- Stands under one column of a large router's side frame and joins the column and its outer brace to a concrete floor.
- Datum: column axis at the floor; x outward from the machine, y along the frame.
- Column: closed tube, 304.8 mm in x by 177.8 in y, welded on. It must be able to drain.
- Brace: welded on, from x = 152 to 250, y = ±75.
- Table seat: a tube welded to the column's inner face, from x = -152 to -460, y = ±89, its underside 20 mm above the floor.
- A tie as wide as the column leaves it along y, 122 mm above the floor.
- A levelling foot with a 70 mm base stands on the floor at (105, 134).
- One M16 floor anchor, drilled and set from above with the frame in place.
- Load: up to 12 kN down; 2 kN along y when the bridge hits its stops.
- Three stand on the right and three, mirrored, on the left: 360 a year.

The plate must spread 12 kN, give the welds a ledge and put the anchor where a drill can reach it. It is plasma-cut from 19 mm S235, which welds readily to the column.

The main outline is 420 x 190 mm. That leaves at least 6 mm around column and brace for a fillet weld, and the long edge at y = 95 stops 4 mm short of the levelling foot. On the inner side the table seat lies only 1 mm above the ledge, so there the plate's edge is welded to the seat's underside instead.

Levelling lifts the plate off the floor and leaves the load on the levelling foot. The gap is therefore filled with grout after levelling. Once the grout has hardened, the levelling foot is backed off so that the plate takes the load, and the anchor is tightened. The floor then sees 12,000 / (420 x 190) = 0.15 N/mm².

The anchor can't go inside this outline: the brace stands there. It sits on a 60 mm wide ear at (210, 125), 50 mm beyond the brace's side and 58 mm outside the tie's edge, so the drill comes straight down. Its hole is 18 mm, drilled after cutting.

A 30 mm hole in the middle drains the column, through a channel left in the grout to the plate's edge. All holes go straight through, so the same plate turned over serves the left side.

CAD program (CadQuery, mm):

```python
"""Foot plate."""

import cadquery as cq

PLATE_STOCK = 19.05
FOOT_T, FOOT_W, FOOT_IN, FOOT_OUT = PLATE_STOCK, 190, 160, 260
ANCHOR_AT, ANCHOR_D, ANCHOR_EAR = (210, 125), 18, 60  # for an M16 floor anchor, on an ear beside the brace

ear = (
    cq.Workplane("XY")
    .center(ANCHOR_AT[0], FOOT_W / 2)
    .slot2D(2 * ANCHOR_AT[1] - FOOT_W + ANCHOR_EAR, ANCHOR_EAR, 90)
    .extrude(FOOT_T)
)

plate = (
    cq.Workplane("XY")
    .center((FOOT_OUT - FOOT_IN) / 2, 0)
    .rect(FOOT_OUT + FOOT_IN, FOOT_W)
    .extrude(FOOT_T)
    .edges("|Z")
    .fillet(8)
    .union(ear)
    .faces(">Z")
    .workplane(origin=(0, 0, 0))
    .hole(2 * 15)  # drains the column
    .pushPoints([ANCHOR_AT])
    .hole(ANCHOR_D)
)

result = plate
```
